- Guides the block that pushes a syringe's plunger, and keeps it from turning with its lead screw.
- Datum: the screw's axis at the block's mid-height, y to the rear.
- Guides: two vertical 8 mm rods at x ±42.5, y 0, each with one ball bushing of 15 x 24 mm.
- Block: 26 mm wide, 48 mm high, back face at y 14.3. In its back is a slot 8.2 mm wide that starts at y 6.7. Two M3 screws cross the slot at y 10.4, 16.5 mm above and below the middle.
- Fixed uprights stand behind, from y 20. Brackets pass 55 mm either side of the middle.
- Loads: 8 N at the plunger, 16 mm ahead of the screw; up to 0.3 N m of torque from the screw. If the motor stalls at the upper stop, 280 N acts on the block's top, 13 mm behind the screw.
- Needed: 20 a year.

Normal loads are light. The torque makes 0.3 / 0.085 = 3.5 N at each rod, and the plunger's 8 N × 16 mm is held by about 3 N at each bushing's ends. The stall is the worst case: 280 N × 13 mm = 3.6 N m, or about 76 N at each bushing's ends, still to be tested.

It is printed in resin with the bores upright. They are 15.1 mm, so the bushings go in loose, line up on the rods and are bonded there; no reaming is needed. The bosses are 21 mm across, which leaves 3 mm of wall and an overall width of 106 mm.

The block fills the space round the screw, so the arms run from the bosses to a 4.5 mm web behind it. The web lies between y 14.5 and 19, 1 mm clear of the uprights.

A tongue 8 mm wide and 44 mm high enters the block's slot. Two crossing screws, 33 mm apart, hold it against tilting.

The part in OpenSCAD (millimetres):

```openscad
// Yoke. Origin on the plunger screw. An LM8UU is bonded into each end; the tongue carries the plunger holder.

$fn = 96;
eps = 0.01;

SIDES = [-1, 1];
CLEAR_3 = 3.4;
LEAD_IN = 0.5;
BUSH_D = 15;
BUSH_L = 24;
HEAD_HALF = 53;  // half the overall width; it passes between the brackets
YOKE_WEB = 4.5;
YOKE_BOSS = 21;
PRINT_PLAY = 0.2;
E_ROD_X = HEAD_HALF - YOKE_BOSS / 2;
HOLDER_HALF = 13;
HOLDER_BACK = 14.3;
CROSS_Y = 10.4;
CROSS_UP = 16.5;
TONGUE_W = 8;
TONGUE_FRONT = 6.9;
TONGUE_H = 44;

web = HOLDER_BACK + PRINT_PLAY;
r = YOKE_BOSS / 2;

// A closed outline from its right half.
function mirrored(half) =
    concat(half, [for (i = [len(half) - 1 : -1 : 0]) [-half[i].x, half[i].y]]);

// A through hole, upwards from the origin.
module bore(d, depth) {
    translate([0, 0, -eps])
        cylinder(d = d, h = depth + 2 * eps);
}

// A lead-in for a hole that opens upwards at the origin.
module mouth(d) {
    translate([0, 0, -LEAD_IN])
        cylinder(r1 = d / 2, r2 = d / 2 + LEAD_IN + eps, h = LEAD_IN + eps);
}

module body() {
    linear_extrude(BUSH_L, center = true) {
        for (side = SIDES)
            translate([side * E_ROD_X, 0])
                circle(r);
        polygon(mirrored([
            [E_ROD_X - r - 8, web],
            [E_ROD_X - r + 2, 0],
            [E_ROD_X + r - 2, 0],
            [E_ROD_X, web + YOKE_WEB]
        ]));
    }
}

module back_plate() {
    translate([0, web + YOKE_WEB, 0])
        rotate([90, 0, 0])
            linear_extrude(YOKE_WEB)
                polygon(mirrored([
                    [HOLDER_HALF, -TONGUE_H / 2],
                    [3 * HOLDER_HALF, -BUSH_L / 2],
                    [3 * HOLDER_HALF, BUSH_L / 2],
                    [HOLDER_HALF, TONGUE_H / 2]
                ]));
}

module tongue() {
    // runs on into the back plate
    translate([-TONGUE_W / 2, TONGUE_FRONT, -TONGUE_H / 2])
        cube([TONGUE_W, web - TONGUE_FRONT + YOKE_WEB / 2, TONGUE_H]);
}

difference() {
    union() {
        body();
        back_plate();
        tongue();
    }
    for (side = SIDES) {
        translate([side * E_ROD_X, 0, -BUSH_L / 2])
            bore(BUSH_D + PRINT_PLAY / 2, BUSH_L);
        translate([side * E_ROD_X, 0, BUSH_L / 2])
            mouth(BUSH_D + PRINT_PLAY / 2);
        translate([-TONGUE_W / 2, CROSS_Y, side * CROSS_UP])
            rotate([0, 90, 0])
                bore(CLEAR_3, TONGUE_W);
    }
}
```
